Each stator tooth of a 220 V servo motor needs an insulating cap on both ends, 1.2 million a year. Radii are from the motor axis along the tooth; heights are from the stack's end face. The tooth is 5.5 wide between its shoe, which ends at radius 22.4, and the yoke at 32.5. The bore is at 20.75. Behind the tooth the yoke has a notch 3.5 wide with its floor at radius 34.6, open outward. Paper liners 0.2 thick stand 2.5 high along both flanks and along the yoke's face between the teeth. The cap guides 33 turns of taut 0.95 mm wire, laid by a needle, up to 2.8 thick at the shoe and 4 at the yoke. At one end of the stack it also holds two 1 mm pins at radius 33.7, 3.8 either side of the middle, 3 deep, and a circuit board rests on it 7.8 up. Stay inside radius 36.3 and within 15 degrees either side of the tooth. The winding runs at about 105 °C.

Heat, mains voltage and solder at the pins point to PBT with 30% glass, flame-rated and moulded. The mould parts on the face that lies on the stack; beside the saddle its stack-side half stands up 2.7, to shape the foot of the yoke's fence.

A saddle as wide as the tooth carries the wire. It is 3.5 high, 1 above the liners, and its edges are rounded to 0.8 so that the wire bends without a kink. A fence on the shoe, 7 high, keeps the inner turns out of the bore; they reach 6.3. The fence on the yoke is 14 wide and 6.1 high. It has the two pin holes, and a small post on it takes the board at 7.8. Its foot is cut back 0.2 to let the liners' ends stand beside the saddle. The turns at the yoke reach 7.5, 1.4 above this fence; up there only the post, 3.6 wide, holds back the last layer. A tongue 3.4 wide and 2.5 deep drops into the yoke's notch, so the wire's pull cannot drag the cap inward.

The part in build123d (millimetres):

```python
"""Tooth insulator. End cap of the tooth that lies along +x; z = 0 lies on the stack, and the liners' ends stand beside its saddle."""

from build123d import *

DRAFT = 1
STATOR_BORE_D = 41.5
TOOTH_W = 5.5
TOOTH_ROOT = 32.5
SHOE_BACK = 22.4
NOTCH_W, NOTCH_FLOOR = 3.5, 34.6
LINER_T, LINER_OUT = 0.2, 2.5  # the liners stand out of the stack: 2.7 of creepage from wire to iron
WIRE_BEND = 1
SADDLE_H = LINER_OUT + WIRE_BEND
FENCE_W, FENCE_H, POST_H, FENCE_BACK = 14, 6.1, 7.8, 35.5
PIN_AT = (33.7, 3.8)
PIN_D = 1
PIN_DEPTH = 3
GLUE = 0.03
DOWN = (Align.CENTER, Align.CENTER, Align.MAX)

inner, root, side = STATOR_BORE_D / 2 + 0.4, TOOTH_ROOT - LINER_T, FENCE_W / 2
with BuildPart() as insulator:
    with BuildSketch():  # fence on the yoke, which holds the pins
        with Locations(((root + FENCE_BACK) / 2, 0)):
            RectangleRounded(FENCE_BACK - root, FENCE_W, 0.6)
    extrude(amount=FENCE_H, taper=DRAFT)
    with Locations((TOOTH_ROOT, 0)):  # room for the liners
        Box(1, 2 * side, LINER_OUT + 0.2, align=(Align.MAX, Align.CENTER, Align.MIN), mode=Mode.SUBTRACT)
    with BuildSketch(Plane.YZ.offset(inner + 0.5)) as saddle:
        Rectangle(TOOTH_W, SADDLE_H, align=(Align.CENTER, Align.MIN))
        fillet(saddle.vertices().group_by(Axis.Y)[-1], WIRE_BEND - LINER_T)
    extrude(amount=TOOTH_ROOT - inner)
    with BuildSketch():  # fence on the shoe
        with Locations(((inner + SHOE_BACK) / 2, 0)):
            RectangleRounded(SHOE_BACK - inner, 9, 0.4)
    extrude(amount=POST_H - 0.8, taper=DRAFT)
    with BuildSketch(Plane.XY.offset(FENCE_H)):  # the ring board lies on this post
        with Locations(((root + FENCE_BACK) / 2, 0)):
            RectangleRounded(2.6, 3.6, 0.6)
    extrude(amount=POST_H - FENCE_H)
    with Locations((FENCE_BACK, 0)):  # tongue in the stack's notch
        Box(FENCE_BACK - NOTCH_FLOOR - 0.05, NOTCH_W - 0.1, 2.5, align=(Align.MAX, Align.CENTER, Align.MAX))
    with Locations(*[(PIN_AT[0], way * PIN_AT[1], FENCE_H) for way in (-1, 1)]):
        Cylinder(PIN_D / 2 + GLUE, PIN_DEPTH, align=DOWN, mode=Mode.SUBTRACT)

result = insulator.part
```
